Screws M2.5 x 8 with 4.5 mm heads must travel hanging in a row along this track, shaken forward by a vibrator, from a hopper to a gate. With x from the row's middle, and y and z from the feeder's datum, the gate begins at y 52 with its own ledge at z 131.5, and the hopper's wall stands at y 270. On the left a lifting blade passes at x −4.0 and tips screws over the edge at about z 133; those that come to lie are brushed back over the same edge. On the right, M3 screws hold a fence (y 63 and 250, z 115) and the vibrator (y 100 and 140, z 115), and an M3 optical head looks across the row at y 63, z 128. The feeder is built 200 times a year.

Heads slide on two narrow edges for the machine's whole life, so the track is steel: C45 bright bar of 8 x 25 mm, since 7 mm isn't a stock thickness, sawn to 216 mm, milled to 7 x 22 mm, slit and bevelled, then nickel plated against rust.

The slot is 3 mm wide, so a shank hangs freely and the head rests 0.75 mm on each side. It is 8.5 mm deep, 0.5 mm more than the screw's length.

The two rails differ on purpose. The left one is only 1.5 mm thick with a 0.6 mm bevel, so a lying screw finds little to rest on and rolls back. The right one is 2.5 mm and carries the fence.

The top is at z 132, half a millimetre above the gate's ledge, so heads step down and don't catch. It ends 1 mm before the gate, since the track shakes and the gate doesn't. Five M3 holes go right through; the optical head's opens the far wall, so that it sees out when no screw hangs there.

CAD program (FreeCAD, mm):

```python
"""Feeder track. Screws M2.5 x 8 with 4.5 heads hang in its slot. The rail toward the hopper is thin and bevelled, so that lying screws roll off it."""

import FreeCAD as App
import Part
from FreeCAD import Vector


def grid(us, vs):
    return [(u, v) for u in us for v in vs]


TRACK_TOP, TRACK_H, TRACK_X, TRACK_Y, TRACK_SLOT = 132, 22, (-3, 4), (53, 269), 3
TRACK_SCREWS, STRIP_SCREWS, FIBRE = grid((100, 140), [115]), grid((63, 250), [115]), (63, 128)


def tap(points, d, depth):
    """Tapped holes"""
    return [Part.makeCylinder(d / 2, depth, Vector(left, y, z), Vector(1, 0, 0)) for y, z in points]


TRACK_DEPTH = 8.5
TRACK_BEVEL = 0.6

left, right = TRACK_X
start, end = TRACK_Y
corners = [(left, TRACK_TOP - TRACK_H), (right, TRACK_TOP - TRACK_H), (right, TRACK_TOP), (left + TRACK_BEVEL, TRACK_TOP), (left, TRACK_TOP - TRACK_BEVEL)]
profile = Part.makePolygon([Vector(x, start, z) for x, z in corners + corners[:1]])
track = Part.Face(profile).extrude(Vector(0, end - start, 0))

slot = Part.makeBox(TRACK_SLOT, end - start, TRACK_DEPTH, Vector(-TRACK_SLOT / 2, start, TRACK_TOP - TRACK_DEPTH))
track = track.cut(slot)
track = track.cut(tap(TRACK_SCREWS + STRIP_SCREWS + [FIBRE], 3, right - left))

result = track.removeSplitter()
Part.show(result)
```
